An exhaust valve's upright shaft turns a flap in the gas stream. Design the bearing at its lower end.

- Housing: a blind 12 mm bore in stainless steel with a flat floor
- Shaft: a 7.9 mm pivot whose end has a 0.5 mm chamfer and stays 0.5 mm off the floor; above it a shoulder of 11.8 mm, 4.5 mm over the floor, which must be carried too
- Side load up to 50 N, from gas pressure on the flap; the weight is about 1 N
- Motion: quarter turns, half a second each
- Warm exhaust with hydrogen, ammonia and chlorine; no grease, and no access once fitted
- Quantity: 40 a year

With chlorine about and grease forbidden, the bearing must slide dry and resist attack. PTFE does both, and at 40 a year it is simply turned from rod.

The bush is 12.06 mm outside, so it presses into the 12 mm bore with 0.06 mm of interference and needs no other hold. Its 8 mm bore gives the pivot 0.1 mm of play before pressing. The press fit takes up much of that, so the shaft must be checked for free turning once the bush is in.

It is 4.5 mm long. That fills the space from the floor to the shaft's shoulder, so its upper face carries the weight while its bore takes the side load. Over about 3.5 mm of bearing length the pressure is 50 / (7.9 × 3.5) = 1.8 MPa. PTFE creeps under lasting load, but here steel encloses it outside and below.

The part in CadQuery (millimetres):

```python
"""Throttle bush."""

import cadquery as cq

FLAP_SHAFT_D = 12
FLAP_PIVOT_D = 8
FLAP_BUSH_Z = (4.5, 9)

d = FLAP_SHAFT_D + 0.06
bore = FLAP_PIVOT_D
length = FLAP_BUSH_Z[1] - FLAP_BUSH_Z[0]

result = cq.Workplane("XY").circle(d / 2).circle(bore / 2).extrude(length)
```
